Left and right keys for a controller's menu; one design has to serve both, turned half round. The front wall is 1.6 mm thick. Its opening is a triangle with a 13 mm base and 11 mm height, corners rounded to 1.4 mm, all enlarged by 0.2 mm.

The key rests on a silicone post, 3.2 mm across at its tip, on the triangle's centre line 3.7 mm from the base. The tip is 0.4 mm below the wall's front surface, and the dome's shoulder 4.4 mm below it. The post gives way by 0.7 mm when pressed and pushes the key back.

Behind the wall the next key comes within 3.9 mm of the base. The key must not fall out forward, and must still be felt when fully pressed. It is fitted from behind. We need 300,000 a year.

Travel sets the height: the top stands 0.8 mm proud, so 0.1 mm still shows after a 0.7 mm press. Its edge has a 0.4 mm chamfer for the finger.

The stem follows the triangle at its nominal size, which leaves 0.2 mm of play all round. Behind the wall a flange, 0.8 mm wider than the stem all round and 1.2 mm thick, keeps the key in. It sits 0.1 mm behind the wall at rest. Pressed down, its underside is 3.6 mm below the front surface, still 0.8 mm above the dome's shoulder.

I hollow the key from behind, to an even 1.2 mm wall, so the top does not sink. The silicone post stands in this hollow and carries the key under its top. There are no undercuts, so ABS in a simple two-plate mould does it.

The part in build123d (millimetres):

```python
"""Arrow key."""

from build123d import *

DRAFT = 1
CASE_WALL = 1.6
KEY = 10
BACK_KEY = 7
ARROW_L = 11
KEY_TOP = 0.8
KEY_WALL = 1.2
KEY_FLANGE = 0.8
CUT = Mode.SUBTRACT


def drafted(profile, z0, z1, angle=DRAFT):
    """The profile, true to size at z0, drawn to z1 with draft."""
    solids = []
    for face in profile.faces():
        prism = Solid.extrude(Pos(0, 0, z0 - face.center().Z) * face, (0, 0, z1 - z0))
        walls = [f for f in prism.faces() if abs(f.normal_at().Z) < 0.5]
        solids.append(prism.draft(walls, Plane((0, 0, z0), z_dir=(0, 0, z1 - z0)), angle))
    return Part(solids)


def key_outline(kind, grow):
    with BuildSketch() as outline:
        if kind == "arrow":
            Polygon((0, -KEY / 2 - 1.5), (ARROW_L, 0), (0, KEY / 2 + 1.5), align=None)
        else:
            Rectangle(KEY, KEY if kind == "enter" else BACK_KEY)
        fillet(outline.vertices(), 1.4)
        if grow:
            offset(amount=grow)
    return outline.sketch


kind = "arrow"

with BuildPart() as cap:
    add(drafted(key_outline(kind, KEY_FLANGE), -CASE_WALL - 0.1 - KEY_WALL, -CASE_WALL - 0.1))
    add(drafted(key_outline(kind, 0), -CASE_WALL - 0.1, KEY_TOP))
    chamfer(cap.edges().group_by(Axis.Z)[-1], 0.4)
    add(drafted(key_outline(kind, -KEY_WALL), -CASE_WALL - 0.1 - KEY_WALL, KEY_TOP - KEY_WALL), mode=CUT)

result = cap.part
```
